Design the wall between two vane pump stages. It carries both rotors and leads gas from one stage to the next.

Datum: bore centre on the rear face; z forward, angles anticlockwise from the right, seen from the front.

- Grey-iron stage rings, bore 46 and outside 80, touch it at z = 0 and z = 12. Their O-ring grooves start at radius 29.25.
- Rotor axis x = −4. The front rotor's 19.96 mm journal is whole from z = 6.5 to the front; the rear rotor's stub reaches z = 6. Loads 38 N and 17 N, 1,400 rpm.
- Gas arrives in front at 216° and leaves behind at 139°, both 4 mm wide at radius 26.25.
- Air arrives in front at 80°, 3 mm wide, and leaves behind at −85°, 2 mm wide, same radius.
- M5 screws: radius 35, 55°, 175°, 295°. Slipping 5 mm dowels: radius 35, 105°, 340°.
- Two M3 screws hold the front ring: radius 35.5, 75° and 255°, entering 5 mm.
- Oil bath outside, 90 °C.
- Quantity: 1,000 yearly.

Gas and air must change angle inside a 12 mm wall, and long curved drillings are impossible. I mill both ways as open arcs in the rear face and let the rear ring cover them. The gas groove is 4 × 4 mm and runs from 216° to 139°. The air groove is 2 × 2 mm and runs from −85° to 80°. Straight holes from the front meet them.

At radius 26.25 the gas groove leaves a sealing land of 1.25 mm to the 46 mm bore, and it stays inside the O-ring. That narrow land is why both faces are ground flat.

The plate is turned from cast iron, which matches the rings' expansion and serves as the bearing. One 20 mm bore carries both rotors, so they share an axis. Pockets 0.5 mm deep on both sides leave room for fillets at the rotors' shoulders. An oil drilling, ending at 1 mm diameter, enters at z = 9, where the front journal is whole. The M3 threads are blind, 6 mm deep.

The model, in FreeCAD:

```python
"""Middle plate."""

from math import cos, radians, sin
import FreeCAD as App
import Part
from FreeCAD import Vector


def polar(r, angle):
    return Vector(r * cos(radians(angle)), r * sin(radians(angle)), 0)


CLEAR = {3: 3.4, 4: 4.5, 5: 5.5, 8: 9}
DISC_D = 80
OFFSET = 4
MIDDLE_T = 12
JOURNAL_D = 20
POCKET_D, POCKET_DEPTH = 30, 0.5  # oil pocket at each bearing's mouth: it clears the shoulder's fillet and eases a cold start
TIE_R = 35
TIE_ANGLES = (55, 175, 295)
TIES = [polar(TIE_R, a) for a in TIE_ANGLES]
DOWELS = [polar(TIE_R, a) for a in (105, 340)]
DOWEL_D = 5
DOWEL_SLIP = DOWEL_D + 0.03
STATOR_SCREWS = [polar(35.5, a) for a in (75, 255)]  # they hold the front ring once its sealing gap is set on a shim
STATOR_THREAD = 6
INLET_ANGLE = 139
OUTLET_ANGLE = 216
CHANNEL_R, CHANNEL_W = 26.25, 4
AIR_ANGLE, AIR_PORT_ANGLE, AIR_D, AIR_W = 80, -85, 3, 2
OIL_D = 3
WEEP_D, WEEP_L = 1, 4  # oil hole of the front rotor's bearing, whose play meters the oil to that stage


def cut_all(shape, tools):
    for tool in tools:
        shape = shape.cut(tool)
    return shape


def holes(places, d, z, depth):
    """Cylinders that go down from z, to be cut away."""
    return [Part.makeCylinder(d / 2, depth, p + Vector(0, 0, z - depth)) for p in places]


ROTOR_AXIS = [Vector(-OFFSET, 0, 0)]


def disc(thickness, dowel_hole):
    """The plain disc: outside, screw holes and dowel holes."""
    layer = Part.makeCylinder(DISC_D / 2, thickness)
    layer = cut_all(layer, holes(TIES, CLEAR[5], thickness, thickness))
    return cut_all(layer, holes(DOWELS, dowel_hole, thickness, thickness))


OIL_WAY_L = (DISC_D - JOURNAL_D) / 2 + 1
MIDDLE_OIL = Vector(-OFFSET, -DISC_D / 2, MIDDLE_T - 3)


def oil_way(mouth):
    """From the bath up to the front rotor's bearing."""
    step = OIL_WAY_L - WEEP_L
    profile = [(0, 0), (0, OIL_WAY_L), (WEEP_D / 2, OIL_WAY_L), (WEEP_D / 2, step + 0.6), (OIL_D / 2, step), (OIL_D / 2, 0), (0, 0)]
    face = Part.Face(Part.makePolygon([mouth + Vector(r, y, 0) for r, y in profile]))
    return face.revolve(mouth, Vector(0, 1, 0), 360)


def channel(start, end, width, depth):
    """An arc-shaped groove, round at its start and square at its end, where a hole meets it."""
    inner, outer = CHANNEL_R - width / 2, CHANNEL_R + width / 2
    middle = (start + end) / 2
    tip = polar(CHANNEL_R, start) + polar(width / 2, start - 90)
    wire = Part.Wire([
        Part.Arc(polar(inner, start), tip, polar(outer, start)).toShape(),
        Part.Arc(polar(outer, start), polar(outer, middle), polar(outer, end)).toShape(),
        Part.LineSegment(polar(outer, end), polar(inner, end)).toShape(),
        Part.Arc(polar(inner, end), polar(inner, middle), polar(inner, start)).toShape(),
    ])
    return Part.Face(wire).extrude(Vector(0, 0, depth))


CHANNELS = [(INLET_ANGLE, OUTLET_ANGLE, CHANNEL_W, CHANNEL_W), (AIR_PORT_ANGLE, AIR_ANGLE, AIR_W, AIR_W)]

plate = disc(MIDDLE_T, DOWEL_SLIP)
plate = cut_all(plate, holes(ROTOR_AXIS, JOURNAL_D, MIDDLE_T, MIDDLE_T))
for z in (POCKET_DEPTH, MIDDLE_T):
    plate = cut_all(plate, holes(ROTOR_AXIS, POCKET_D, z, POCKET_DEPTH))
plate = plate.cut(oil_way(MIDDLE_OIL))
plate = cut_all(plate, holes(STATOR_SCREWS, 3, MIDDLE_T, STATOR_THREAD))
for start, end, width, depth in CHANNELS:  # gas from stage to stage, and ballast air
    plate = plate.cut(channel(start, end, width, depth))
plate = cut_all(plate, holes([polar(CHANNEL_R, OUTLET_ANGLE)], CHANNEL_W, MIDDLE_T, MIDDLE_T))
plate = cut_all(plate, holes([polar(CHANNEL_R, AIR_ANGLE)], AIR_D, MIDDLE_T, MIDDLE_T))

result = plate
Part.show(result)
```
